- Job: closes the rear of a robot joint over its electronics, and comes off for service.
- Datum: the joint's axis is z; z = 0 is where the side port's axis crosses it.
- The housing's rim lies between radii 45 and 49 mm. Its plane crosses the axis at z = 41 and rises 15° toward the port.
- A soft sealing strip lies on the rim between radii 45.6 and 48.6, and must be held at 2 mm thick.
- Four posts with M3 threads end at z = 58, on radius 41, at 45°, 135°, 225° and 315° from the port.
- Parts on the circuit board reach z = 60.1 within radius 35.
- Students knock against it; dust and splashes, IP54.
- 1,200 a year.

A light, insulating cover with a slanted rim, at 1,200 a year, pays for a mould. PC-ABS takes knocks.

The wall is 2 mm, but about 1.5 mm beside the screw notches and up to 4 mm through the bead at the rim, where sink marks may show. The side has 1° of draft. The flat crown reaches z = 63.5, so its inside at 61.5 clears the tallest board part by 1.4 mm.

The four screw seats are notches open to the side, at z = 60. Their 2 mm floors land on the posts, so the posts set the cap's height and not the sealing strip. Each seat has a recess 5.4 mm wide and 0.8 deep for an O-ring under the screw's flange, since these holes lead straight to the electronics.

A bead stands 1.8 mm out round the rim. It gives room for a rebate that holds the sealing strip and leaves a thin skirt outside it. The skirt ends 0.8 mm above the housing's rim, measured along the axis, so the two never touch before the strip is squeezed.

The part in FreeCAD (millimetres):

```python
"""Large cap."""

import math

import FreeCAD as App
import Part
from FreeCAD import Vector

CLEAR = {2: 2.4, 2.5: 2.9, 3: 3.4, 4: 4.5, 5: 5.5, 8: 9}
GLAND = (0.8, 1.3)  # depth and width of an O-ring's gland, of its cord
CORD = 1  # of the O-rings in turned and moulded glands

barrel_r = 48
rim_z = 41
slant = 15
cap_screw_r = 41
cap_angles = (45, 135, 225, 315)

RIM_FLARE = (1, 5)  # out, along
CAP_TOP = 63.5
CAP_CROWN = (6.5, 1.2)  # the flat crown: in from the wall, raised
CAP_SHOULDER = 57.5
CAP_WALL = 2
CAP_BEAD = (1.8, 3.5, 6)  # out, straight, overall
CAP_SEAT = 60
CAP_NOTCH = 8
CAP_SCREW = (3, 6)
CAP_GLAND = 5.4
CAP_GAP = 0.8  # between bead and rim
GASKET = (3, 2, 3)  # closed-cell foam, which takes up the cast rim's scatter: thick, squeezed, wide
Z = Vector(0, 0, 1)


def tan(degrees):
    return math.tan(math.radians(degrees))


def cos(degrees):
    return math.cos(math.radians(degrees))


def circle_of(shape):
    return [shape.rotated(Vector(), Z, a) for a in cap_angles]


def blind_hole(d, depth):
    """A cutter at the first cap screw, down from its seat."""
    return Part.makeCylinder(d / 2, depth, Vector(cap_screw_r, 0, CAP_SEAT - depth))


def gland_depth(cord):
    return GLAND[0] * cord


def rim_plane(lift=0):
    return App.Placement(Vector(0, 0, rim_z + lift), App.Rotation(Vector(0, 1, 0), -slant))


def rim_section(r, lift):
    section = Part.Ellipse(Vector(), r / cos(slant), r).toShape()
    section.Placement = rim_plane(lift) * App.Placement(Vector(), App.Rotation(Z, 180))
    return Part.Wire([section])


def notch(width, floor, top):
    """A slot round the cap screw, open outwards, with 3 degrees of draft."""
    low, high = width / 2 - (top - floor) * tan(3), width / 2
    end = Part.makeCone(low, high, top - floor, Vector(0, 0, floor), Z, 180)
    end = end.rotated(Vector(), Z, 90)
    section = Part.Face(Part.makePolygon([
        Vector(0, -low, floor), Vector(0, low, floor),
        Vector(0, high, top), Vector(0, -high, top), Vector(0, -low, floor),
    ]))
    slot = end.fuse(section.extrude(Vector(15, 0, 0))).removeSplitter()
    return slot.translated(Vector(cap_screw_r, 0, 0))


def cap_dome(wall):
    """The cap's body of revolution, or the room inside its wall."""
    side = barrel_r - wall - (CAP_SHOULDER - rim_z) * tan(1)
    crown, shoulder = side + wall - CAP_CROWN[0], CAP_TOP - CAP_CROWN[1] - wall
    corner = CAP_TOP - CAP_CROWN[1] - CAP_SHOULDER - wall

    foot = Vector(side + CAP_SHOULDER * tan(1), 0, 0)
    tip = Vector(side, 0, shoulder - 1)
    rise = Vector(crown + 1 - wall / 2, 0, shoulder)

    # round the shoulder
    down = (foot - tip).normalize()
    inward = (rise - tip).normalize()
    half = down.getAngle(inward) / 2
    middle = (down + inward).normalize()
    start = tip + down * (corner / math.tan(half))
    finish = tip + inward * (corner / math.tan(half))
    through = tip + middle * (corner / math.sin(half) - corner)

    outline = Part.makePolygon([
        finish, rise, Vector(crown - wall / 2, 0, CAP_TOP - wall),
        Vector(0, 0, CAP_TOP - wall), Vector(0, 0, 0), foot, start,
    ])
    arc = Part.Arc(start, through, finish).toShape()
    section = Part.Face(Part.Wire(outline.Edges + [arc]))
    return section.revolve(Vector(), Z, 360)


def cap_outside():
    out, straight, tall = CAP_BEAD
    lift = CAP_GAP
    bead = Part.makeLoft([
        rim_section(barrel_r + out, lift - 1),
        rim_section(barrel_r + out - 0.1, lift + straight),
        rim_section(barrel_r - 1, lift + tall),
    ], True, True)
    cap = cap_dome(0).fuse(bead).removeSplitter()
    cap = cap.cut(circle_of(notch(CAP_NOTCH, CAP_SEAT, CAP_TOP + 1)))
    cap = cap.cut(circle_of(blind_hole(CAP_GLAND, gland_depth(CORD))))
    below = Part.makeBox(200, 200, 100, Vector(-100, -100, -100))
    below.Placement = rim_plane(lift)
    return cap.cut(below)


def gasket_lift():
    return GASKET[1] / cos(slant)


def cap_inside():
    room = cap_dome(CAP_WALL)
    room = room.cut(circle_of(notch(CAP_NOTCH + 3, CAP_SEAT - CAP_WALL, CAP_TOP)))
    holes = circle_of(blind_hole(CLEAR[CAP_SCREW[0]], CAP_WALL + 1))
    rebate = barrel_r + RIM_FLARE[0]  # for the gasket
    seat = Part.makeLoft([rim_section(rebate, 0), rim_section(rebate - 0.1, gasket_lift())], True, True)
    return room.multiFuse(holes + [seat]).removeSplitter()


cap = cap_outside().cut(cap_inside())

result = cap.removeSplitter()
Part.show(result)
```
